A hand-worked floor pump stands on this part, which joins barrel, air reservoir and hose. Sizes in mm from the floor on the barrel's axis, z up, reservoir toward -x.
- Barrel: steel tube 30 x 32, foot at z 23, can be rolled inward 0.9; O-ring 26 x 2; a 36 ring covers the foot. The piston descends to z 45.5.
- Reservoir at x -45: bore 34.6 on O-ring 31 x 2, neck 39.8, four lugs 43.2 across with tops at z 15, 42° locking turn, shoulder at z 21, locking screw 2.2 x 9.5 at z 11.
- Between them, a one-way valve: loose 6 mm rubber ball under a loose 34.2 lid; little air space ahead of it.
- Hose 4 x 7 rising at x -76; its nut snaps under a 10.2 flange.
- Stirrup: 3.5 wire pivoting at z 6.5, legs 45 apart.
- Two 4.9 plugs can close tool openings.
- 6 bar; barrel 450 N down, 100 N up.
- 200,000 a year.

Pressure lifts the reservoir with 940 mm² × 0.6 MPa = 564 N, or 141 N a lug, so I choose PA6-GF30, injection moulded and cored from below to walls of about 2.5 mm. Four lips overlap the lugs by about 1.5 mm; windows in the socket's floor let the mould form their undersides.

Air leaves the barrel by a slot 4.6 mm wide, which keeps the dead space small, and runs in straight 4.4 mm ducts along a keel. Pins form the ducts from both ends, and the plugs close their mouths. The ball sits in a funnel over a 3.5 mm port.

The barrel's spigot has one groove for the rolled foot and, above it, one for the O-ring, 26.7 mm across for 18% squeeze. I have that upper groove turned after moulding, since a mould line across the seal would leak. The hose's tail has two barbs above a 9 mm boss, on which the nut bears, so that a side pull doesn't bend the tail.

The part in FreeCAD (millimetres):

```python
"""Base."""

import FreeCAD as App
import Part
from FreeCAD import Vector
from math import degrees, radians, sin, sqrt, tan

DRAFT = 1  # degrees; long cores have half of it
SLOPE = tan(radians(DRAFT))
PLAY = 0.05
WELD_STOCK = 0.25
BORE = 30
BARREL_Z = 23
CRIMP, CRIMP_L, CRIMP_END = 0.9, 1.8, 3.1  # its foot is rolled into a groove of the base, under the foot ring
DECK, WALL, SHOULDER = 8, 2.5, 21
NOSE_X, TAIL_X, WAIST, TAIL_W, WEB_TOP = 19, -83, 28, 17, 18
NECK_D, SOCKET_D, TANK_X, OUTLET_X = 33, 47, -45, -76
SPIGOT_TOP, SPIGOT_CORE = 41, 22.4
GROOVE_Z, GROOVE_W, GROOVE_D = 34, 2.7, 26.7  # for O-ring 26 x 2
DUCT_D, DUCT_Z, PORT_D, DRAIN_X, KEEL = 4.4, 4, 3.5, TANK_X - 8.5, 8.6
PLUG_D = DUCT_D + 2 * WELD_STOCK
PLUG_HEAD = 2
WELL_D, WELL_SEAT, WELL_STEP = 26.9, 31.4, 14  # the check valve's well, with a step for O-ring 31 x 2
SEAT_APEX = 5.5
WELL_TOP = WELL_STEP + GROOVE_W
TANK_BORE = 34.6
TANK_NECK_D = 39.8
LUGS = 4
LUG_D = 43.2
LUG_TOP = 15
LUG_PLAY = 0.15
LUG_ROOT = 0.6
LIP_START = -6.8
LIP_STOP = 7.3
LIP_END = 8.8
LOCK_L = 9.5
LOCK_PILOT = 1.75
LOCK_BOSS = 5.5
LOCK_Y = 26
LOCK_Z = 11
WIRE_D = 3.5
WIRE_BEND = 7
STIRRUP_W = 45
PIVOT_Z = 6.5
PIVOT_BOSS = 9
PIVOT_SPAN = 36
PIVOT_HOLE = 3.7
HOSE_BORE = 4
BARB_BORE = 2.6
STUB_D = 9
FLANGE_D = 10.2
FLANGE_Z = 3
FLANGE_TOP = 4.5
HOSE_SEAT = 11.5
BARB_END = 18.5
BARB_L = 2.5
X, Y, Z = Vector(1, 0, 0), Vector(0, 1, 0), Vector(0, 0, 1)
BASE_OUTLET = App.Placement(Vector(OUTLET_X, 0, DECK), App.Rotation())


def outline(points, right=X, up=Z, inset=0):
    """Edges of a closed outline through (x, y) points; a third number rounds that corner. Only a convex outline can be inset."""
    corners = [right * point[0] + up * point[1] for point in points]
    bends = []
    for n, corner in enumerate(corners):
        back = (corners[n - 1] - corner).normalize()
        ahead = (corners[(n + 1) % len(corners)] - corner).normalize()
        inward = (back + ahead).normalize()
        half = back.getAngle(ahead) / 2
        corner = corner + inward * (inset / sin(half))
        if len(points[n]) == 3:
            radius = points[n][2] - inset
            reach = radius / tan(half)
            bends.append([corner + back * reach, corner + inward * (radius / sin(half) - radius), corner + ahead * reach])
        else:
            bends.append([corner])
    edges = []
    for n, bend in enumerate(bends):
        if len(bend) == 3:
            edges.append(Part.Arc(*bend).toShape())
        edges.append(Part.makeLine(bend[-1], bends[(n + 1) % len(bends)][0]))
    return edges


def trapezoid(width, height, draft, *radius):
    """Stands on the x axis and narrows upwards by the draft, or downwards if it is negative; width is that of the wider end. A radius rounds its top corners."""
    inset = height * tan(radians(draft))
    foot, top = width / 2 + min(inset, 0), width / 2 - max(inset, 0)
    return [(-foot, 0), (foot, 0), (top, height, *radius), (-top, height, *radius)]


def bar(points, start, end):
    """Extrudes an upright outline from start to end, along x or y."""
    right = Y if start.y == end.y else X
    face = Part.Face(Part.Wire(outline(points, right)))
    return face.translated(start).extrude(end - start)


def spin(points, place=App.Placement()):
    """Revolves (radius, height) points about the z axis of a place; a third number rounds that corner."""
    solid = Part.Face(Part.Wire(outline(points))).revolve(Vector(), Z, 360)
    solid.Placement = place
    return solid


def drafted(foot, top, height):
    """A solid with flat and conical sides between two flat outlines, edge by edge."""
    top = [edge.translated(Z * height) for edge in top]
    faces = [Part.Face(Part.Wire(foot)), Part.Face(Part.Wire(top))]
    for low, high in zip(foot, top):
        a, b = low.valueAt(low.FirstParameter), low.valueAt(low.LastParameter)
        c, d = high.valueAt(high.FirstParameter), high.valueAt(high.LastParameter)
        if isinstance(low.Curve, Part.Circle):
            angle = degrees(low.LastParameter - low.FirstParameter)
            faces.append(Part.makeLine(a, c).revolve(low.Curve.Center, low.Curve.Axis, angle))
        else:
            faces.append(Part.Face(Part.makePolygon([a, b, d, c, a])))
    return Part.makeSolid(Part.makeShell(faces))


def hose_spigot(root):
    """Outline of the boss with its flange, and of the tail with two barbs for hose 4 x 7."""
    stub, flange, tail, barb = STUB_D / 2, FLANGE_D / 2, HOSE_BORE / 2 + 0.2, HOSE_BORE / 2 + 0.5
    return [(0, root), (stub + 0.5, root), (stub, root + 0.5, 1), (stub, FLANGE_Z), (flange, FLANGE_Z), (flange, FLANGE_Z + 0.6), (stub, FLANGE_TOP),
            (stub - (HOSE_SEAT - FLANGE_TOP) * SLOPE / 2, HOSE_SEAT, 0.3), (tail + 0.5, HOSE_SEAT, 0.8),
            (tail, BARB_END - 2 * BARB_L), (barb, BARB_END - 2 * BARB_L), (tail, BARB_END - BARB_L), (barb, BARB_END - BARB_L), (tail, BARB_END), (0, BARB_END)]


def hose_bore(root):
    return [(0, root), (BARB_BORE / 2 - (BARB_END - root) * SLOPE / 2, root), (BARB_BORE / 2, BARB_END), (0, BARB_END)]


def plinth(inset, height):
    """The base's body between its round parts."""
    nose, tail, w, t = NOSE_X - inset, TAIL_X + inset, WAIST / 2 - inset, TAIL_W / 2 - inset
    plan = [(nose, -w, 10 - inset), (nose, w, 10 - inset), (TANK_X - 10, w),
            (tail, t, 7 - inset), (tail, -t, 7 - inset), (TANK_X - 10, -w)]
    return drafted(outline(plan, X, Y), outline(plan, X, Y, height * SLOPE), height)


def slot(length, width):
    """Edges of a flat slot along x."""
    x, r = (length - width) / 2, width / 2
    return [
        Part.makeLine(Vector(-x, -r, 0), Vector(x, -r, 0)),
        Part.Arc(Vector(x, -r, 0), Vector(x + r, 0, 0), Vector(x, r, 0)).toShape(),
        Part.makeLine(Vector(x, r, 0), Vector(-x, r, 0)),
        Part.Arc(Vector(-x, r, 0), Vector(-x - r, 0, 0), Vector(-x, -r, 0)).toShape(),
    ]


def rectangle(length, width, centre):
    x, y = length / 2, width / 2
    return Part.makePolygon([centre + Vector(*corner) for corner in [(-x, -y, 0), (x, -y, 0), (x, y, 0), (-x, y, 0), (-x, -y, 0)]])


def bayonet(inner, outer, start, end, height):
    """Four parts of a ring, on the diagonals; start and end are measured across each diagonal."""
    lean = height * tan(radians(DRAFT / 2))
    ring = spin([(inner / 2, 0), (outer / 2, 0), (outer / 2 - lean, height), (inner / 2 + lean, height)])
    block = bar([(start, 0), (end, 0), (end - lean, height), (start + lean, height)], Vector(), Vector(0, outer, 0))
    part = ring.common(block).Solids[0]
    return Part.makeCompound([part.rotated(Vector(), Z, (n + 0.5) * 360 / LUGS) for n in range(LUGS)])


def lip_windows():
    """Openings in the socket's floor, under its lips. They round each lip's root, and relieve its edge for the lug's."""
    inner, neck, outer, top = TANK_BORE / 2 + 0.75, TANK_NECK_D / 2, LUG_D / 2 + 0.35, LUG_TOP + LUG_PLAY
    windows = bayonet(TANK_BORE, SOCKET_D, LIP_START - 0.2, LIP_STOP, top + LUG_ROOT)
    ring = spin([(inner, 0), (outer, 0), (outer - 0.15, top, 0.5), (neck + LUG_ROOT, top), (neck, top + LUG_ROOT), (inner + 0.15, top + LUG_ROOT)])
    return windows.common(ring).translated(Vector(TANK_X, 0, 0))


def pivot_outline():
    """A stirrup hole along z; its mouth follows the wire's bend, which presses on it."""
    bend, mouth = STIRRUP_W / 2 - WIRE_BEND, PIVOT_SPAN / 2
    flare = WIRE_BEND - sqrt((WIRE_BEND - WIRE_D / 2)**2 - (mouth - bend)**2)
    return [(0, KEEL), (PIVOT_HOLE / 2, KEEL), (PIVOT_HOLE / 2, bend + 0.8), (flare, mouth), (flare, mouth + 1), (0, mouth + 1)]


DUCTS = [(App.Placement(Vector(NOSE_X, 0, DUCT_Z), App.Rotation(Y, -90)), NOSE_X - TANK_X + 2),
         (App.Placement(Vector(TAIL_X, 0, DUCT_Z), App.Rotation(Y, 90)), DRAIN_X - TAIL_X + 2)]


def duct_outline(length):
    guide = PLUG_D / 2 + PLAY
    return [(0, 0), (guide, 0), (guide, PLUG_HEAD), (DUCT_D / 2, PLUG_HEAD), (DUCT_D / 2 - length * SLOPE / 2, length), (0, length)]


tank, land, lean, hollow = App.Placement(Vector(TANK_X, 0, 0), App.Rotation()), BORE / 2, SHOULDER * SLOPE, DECK - WALL
socket, well, core, lip = LUG_D / 2 + LUG_PLAY, TANK_BORE / 2 - 0.1, SPIGOT_CORE / 2, TANK_NECK_D + 2 * LUG_PLAY

base = plinth(0, DECK)
for side in (-1, 1):  # two webs tie the barrel's neck to the reservoir's socket
    web_y = side * (WAIST - WALL - 2 * DECK * SLOPE) / 2
    base = base.fuse(bar(trapezoid(WALL, WEB_TOP - DECK, DRAFT), Vector(0, web_y, DECK), Vector(TANK_X, web_y, DECK)))
base = base.fuse(spin([
    (0, 0), (NECK_D / 2 + lean, 0), (NECK_D / 2, BARREL_Z), (land - CRIMP, BARREL_Z), (land - CRIMP, BARREL_Z + CRIMP_L), (land, BARREL_Z + CRIMP_END),
    (land, GROOVE_Z), (GROOVE_D / 2, GROOVE_Z), (GROOVE_D / 2, GROOVE_Z + GROOVE_W), (land, GROOVE_Z + GROOVE_W), (land, SPIGOT_TOP - 1), (land - 0.5, SPIGOT_TOP), (0, SPIGOT_TOP)]))
# bosses for the stirrup
base = base.fuse(bar(trapezoid(PIVOT_BOSS, PIVOT_Z + PIVOT_BOSS / 2, DRAFT, 4), Vector(0, -PIVOT_SPAN / 2, 0), Vector(0, PIVOT_SPAN / 2, 0)))
base = base.fuse(spin([(0, 0), (SOCKET_D / 2 + lean, 0), (SOCKET_D / 2, SHOULDER), (0, SHOULDER)], tank))
# boss for the lock screw
base = base.fuse(bar(trapezoid(LOCK_BOSS, LOCK_Z + LOCK_BOSS / 2, DRAFT, 2), Vector(TANK_X, 0, 0), Vector(TANK_X, LOCK_Y, 0)))
base = base.fuse(spin(hose_spigot(0), BASE_OUTLET))

# cored from below, beside a keel that holds the ducts
cavity = plinth(WALL, hollow)
cavity = cavity.fuse(spin([(0, 0), (SOCKET_D / 2 - WALL, 0), (SOCKET_D / 2 - WALL - 0.1, hollow, 1), (0, hollow)], tank))
cavity = cavity.fuse(spin([(0, 0), (14, 0), (13.7, BARREL_Z - 6, 2), (core + 0.2, BARREL_Z - 3, 2), (core, SPIGOT_TOP - WALL, 1), (0, SPIGOT_TOP - WALL)]))
cavity = cavity.cut(bar(trapezoid(KEEL, SPIGOT_TOP, -DRAFT / 2), Vector(TAIL_X, 0, 0), Vector(-TAIL_X, 0, 0)))
for rib_x in (TANK_X - 6, TANK_X + 6):  # ribs under the reservoir's floor
    cavity = cavity.cut(bar(trapezoid(1.6, DECK, -DRAFT), Vector(rib_x, -SOCKET_D, 0), Vector(rib_x, SOCKET_D, 0)))
spread = 2 * BARREL_Z * tan(radians(DRAFT / 2))
for side in (-1, 1):  # the stirrup's bosses go on inside
    boss_y = side * (core + 0.6 + 2)
    cavity = cavity.cut(Part.makeLoft([
        rectangle(PIVOT_BOSS - 2, 4, Vector(0, boss_y, 0)),
        rectangle(PIVOT_BOSS - 2 + spread, 4 + spread, Vector(0, boss_y, BARREL_Z)),
    ], True, True))
base = base.cut(cavity)

# socket, well and funnel seat
base = base.cut(spin([
    (socket + 0.15, SHOULDER), (socket, DECK), (well + 0.05, DECK), (well - 0.02, WELL_STEP), (WELL_SEAT / 2, WELL_STEP), (WELL_SEAT / 2, WELL_TOP), (WELL_D / 2, WELL_TOP),
    (WELL_D / 2 - 0.15, DECK, 1), (DECK - SEAT_APEX, DECK), (PORT_D / 2, SEAT_APEX + PORT_D / 2), (PORT_D / 2, DUCT_Z), (0, DUCT_Z), (0, SHOULDER)], tank))
# the lips, each with a stop at its end
base = base.fuse(bayonet(lip - 0.1, LUG_D + 2, LIP_START, LIP_END, SHOULDER - DECK).translated(Vector(TANK_X, 0, DECK)))
base = base.cut(lip_windows())
base = base.cut(Part.makeCylinder(LOCK_PILOT / 2, LOCK_L + 0.7, Vector(TANK_X, LOCK_Y, LOCK_Z), Vector(0, -1, 0)))
base = base.cut(spin(hose_bore(DUCT_Z - DECK), BASE_OUTLET))
# a narrow way down keeps the dead volume small
depth = SPIGOT_TOP - DUCT_Z - 1
narrowing = 2 * depth * tan(radians(DRAFT / 2))
way = drafted(slot(SPIGOT_CORE, 4.6), slot(SPIGOT_CORE - narrowing, 4.6 - narrowing), -depth)
base = base.cut(way.translated(Vector(0, 0, SPIGOT_TOP)))
base = base.cut(Part.makeCylinder(PORT_D / 2, DECK - DUCT_Z, Vector(DRAIN_X, 0, DUCT_Z)))
for mouth, length in DUCTS:
    base = base.cut(spin(duct_outline(length), mouth))
for turn in (-90, 90):
    base = base.cut(spin(pivot_outline(), App.Placement(Vector(0, 0, PIVOT_Z), App.Rotation(X, turn))))

result = base.removeSplitter()
Part.show(result)
```
